Front housing of a drone's tilting camera. It must hold a bought camera module square and level, since a tilted horizon shows in every picture.
- Distances are forward from the tilt axis; the optical axis is the centre line.
- The module has a lens barrel 10 mm across with its front at 16.5 mm, a shoulder 11.4 mm across at 15.2 mm, and a sensor board 15 × 10.4 mm between 8.3 and 9.5 mm. Foam pushes it forward.
- The rear housing closes the back at 6 mm. It is 20 wide × 19 high with 3.6 mm corners, and brings 1.4 mm thread-forming screws at 6.3 mm to the right (seen from behind) and 7 mm up, and at the opposite corner.
- The carrier's arms leave 20.6 mm.
- The picture should be level within half a degree.
- The wide-angle view must stay clear, and the lens glass should be shielded from knocks.
- 30,000 a year.

Level within half a degree is the requirement that shapes the inside. Four ribs take the sensor board at the ends of its long edges, and a crush bead on each rib grips it without play.

Plain ribs would suit only a board of just 10.4 mm. With 0.04 mm of play at each edge, it could turn by roughly 0.3° (twice that over 15 mm). But routed boards commonly vary by 0.1 mm. One of 10.3 mm would have 0.09 mm of play at each edge and could turn by 0.7°, which misses the half degree by 0.2°. One of 10.5 mm would be 0.01 mm too tall at each edge.

So the ribs stand 0.14 mm clear of a 10.4 mm board, and each has a bead 0.25 mm high along its inner face, 0.5 mm in from the board's corner. The beads bite by 0.06 to 0.16 mm at each edge, which leaves no play for any board from 10.3 to 10.5 mm. An error of 0.02 mm in the mould's steel turns the board by less than 0.2° (0.02 mm at 7 mm from the centre). The beads are sharp, so they crush before the ribs bend much. Two of the ribs have a screw boss behind them and two don't, so strong bending would be uneven and tilt the picture.

The module is pressed in until its shoulder seats. The beads start at the board's back with a lead-in, so the barrel is in its hole before they bite.

The housing is ABS, moulded along the optical axis, so every rib and boss draws straight out of the back. It matches the rear housing at 20 × 19 mm, with 1.2 mm side walls and 1° of draft toward the front.

The front wall is 1.8 mm thick and ends at 17 mm, so the lens lies 0.5 mm behind it. The module's shoulder rests on the wall's inside at 15.2 mm, where the foam holds it. The barrel has a 10.2 mm hole, which flares to 12.4 mm at the face to keep the view open. The face is sunk 0.3 mm within a rim, with a ring left standing round the lens.

Two 3.2 mm bosses with 1.15 mm pilots take the screws from behind.

CAD program (CadQuery, mm):

```python
"""Camera head. The origin is on the tilt axis; forward is -x, right (seen from behind) is +y and up is +z."""

import math
import cadquery as cq

WALL = 1.2
DRAFT, RIB_DRAFT = 1.0, 0.5
CAMERA_W = 20
CAMERA_H = 19
FACE_X = -17
NECK_X = -6
CAMERA_SCREWS = [(6.3, 7), (-6.3, -7)]
SENSOR = (15, 10.4, -9.5, -8.3)


def rounded_bar(width, height, radius, root, tip, draft):
    """A rounded rectangle about the camera's optical axis, narrowing towards its tip."""
    inset = abs(tip - root) * math.tan(math.radians(draft))
    low = cq.Sketch().rect(width, height).vertices().fillet(radius)
    high = cq.Sketch().rect(width - 2 * inset, height - 2 * inset).vertices().fillet(radius - inset)
    return (
        cq.Workplane("YZ", origin=(root, 0, 0))
        .placeSketch(low, high.moved(cq.Location(cq.Vector(0, 0, tip - root))))
        .loft()
    )


def pin_x(y, z, root, tip, d, draft):
    """A round boss or core pin along x, d across at its root and narrowing towards its tip."""
    h = abs(tip - root)
    return cq.Solid.makeCone(
        d / 2,
        d / 2 - h * math.tan(math.radians(draft)),
        h,
        cq.Vector(root, y, z),
        cq.Vector(math.copysign(1, tip - root), 0, 0),
    )


head = rounded_bar(CAMERA_W, CAMERA_H, 3.6, NECK_X, FACE_X, DRAFT).faces("<X").edges().chamfer(0.7)
head = head.cut(rounded_bar(CAMERA_W - 2 * WALL, CAMERA_H - 2 * WALL, 2.4, NECK_X, FACE_X + 1.8, DRAFT))
for y, z in CAMERA_SCREWS:
    head = head.union(pin_x(y, z, NECK_X, FACE_X + 1, 3.2, -RIB_DRAFT))
for y, z in CAMERA_SCREWS:
    head = head.cut(pin_x(y, z, NECK_X, NECK_X - 4.8, 1.15, RIB_DRAFT))

# four ribs with crush beads hold the sensor board level by the ends of its long edges
width, height, _, back = SENSOR
y0, y1 = width / 2 - 2.5, 9.2
z0, z1 = height / 2 + 0.16, height / 2 + 1.2
length = back + 1 - (FACE_X + 1)
grow = length * math.tan(math.radians(RIB_DRAFT))
rib = (
    cq.Workplane("YZ", origin=(back + 1, (y0 + y1) / 2, (z0 + z1) / 2))
    .rect(y1 - y0, z1 - z0)
    .workplane(offset=-length)
    .rect(y1 - y0 + 2 * grow, z1 - z0 + 2 * grow)
    .loft(ruled=True)
    .faces(">X")
    .edges("<Z")
    .chamfer(0.4)
)

# a sharp bead, which the board crushes once the lens barrel is in its hole
y, z = width / 2 - 0.5, height / 2
length = back - (FACE_X + 1)
grow = length * math.tan(math.radians(RIB_DRAFT))
half = 0.35 + grow * (1 + math.sqrt(2))  # the bead's point is square
bead = (
    cq.Workplane("YZ", origin=(back, y, z))
    .polyline([(-0.35, 0.25), (0, -0.1), (0.35, 0.25)])
    .close()
    .workplane(offset=-length)
    .polyline([(-half, 0.25 + grow), (0, -0.1 - grow * math.sqrt(2)), (half, 0.25 + grow)])
    .close()
    .loft(ruled=True)
)
lead_in = (
    cq.Workplane("XZ")
    .polyline([(back + 0.2, z + 0.3), (back - 1, z - 0.3), (back + 0.2, z - 0.3)])
    .close()
    .extrude(CAMERA_W, both=True)
)
bead = bead.cut(lead_in)  # cut to a lead-in at the back
head = head.union(rib.union(bead).mirror("XZ", union=True).mirror("XY", union=True))

# the face lies sunk in a rim, with a ring round the lens
head = head.cut(
    rounded_bar(CAMERA_W - 3.2, CAMERA_H - 3.2, 2.4, FACE_X, FACE_X + 0.3, 30)
    .cut(pin_x(0, 0, FACE_X + 0.3, FACE_X, 13.8, 30))
)
head = head.cut(cq.Workplane("YZ", origin=(FACE_X, 0, 0)).circle(10.2 / 2).extrude(2))
head = head.cut(pin_x(0, 0, FACE_X, FACE_X + 0.7, 12.4, 58))

result = head
```
